The side frames of a flywheel guard have open windows, and the lower ones need filling. Each is 174 mm wide and 233 mm high, in a 5 mm steel frame. The panel lies against the frame's inner face and is welded there. The wheel's rim turns 27 mm behind that face, at up to 1,900 rpm.

The panel should keep hands and tools off the rim, but let people see whether the wheel is turning. It carries no load beyond knocks. Around the window there are at least 12 mm of frame to weld to.

The house is damp, and the guard is painted after welding. Four go into each set, so 120 a year.

Seeing through and keeping hands out both depend on the size of the openings. I cut 8 mm squares at a pitch of 10 mm, 17 across and 23 up, which leaves 64% of the field open between 2 mm bars. A laser cuts them from 1.5 mm DC01 sheet without a punching tool. Such sheet welds and paints with the frame.

The panel is 190 × 249 mm, so it overlaps the window by 8 mm on every side for the welds. The rows of holes end inside the window, and a plain border stiffens the edge.

A hand can't pass. But the rim is only about 25 mm behind the sheet, so fingers set the size of the openings. Squares of 11 mm would leave 72% open, but a finger through one could touch the rim: ISO 13857 asks for 80 mm behind square openings of that size. Behind 8 mm squares 15 mm is enough, and the rim is 10 mm farther away than that.

CAD program (CadQuery, mm):

```python
"""Lower mesh."""

import cadquery as cq

AXIS_Z = 1290
STAND_Z = 785
GUARD_R = 555
HOOD_T = 3
GUARD_OPEN_R = 332
GUARD_BAR = 26
GUARD_RAIL = -225
GUARD_DROP = AXIS_Z - STAND_Z
MESH_T, MESH_HOLE, MESH_PITCH, MESH_LAP = 1.5, 8, 10, 8  # through 11 mm holes a finger could reach the rim, 25 mm behind

GUARD_IN = GUARD_R - HOOD_T
PANE = (GUARD_OPEN_R + GUARD_BAR, GUARD_IN - GUARD_BAR + 6)
LOWER_PANE = (GUARD_BAR + 8 - GUARD_DROP, GUARD_RAIL - GUARD_BAR / 2)

w, h = PANE[1] - PANE[0], LOWER_PANE[1] - LOWER_PANE[0]

result = (
    cq.Workplane("XY")
    .rect(w + 2 * MESH_LAP, h + 2 * MESH_LAP)
    .rarray(MESH_PITCH, MESH_PITCH, round(w / MESH_PITCH), round(h / MESH_PITCH))
    .rect(MESH_HOLE, MESH_HOLE)
    .extrude(MESH_T)
)
```
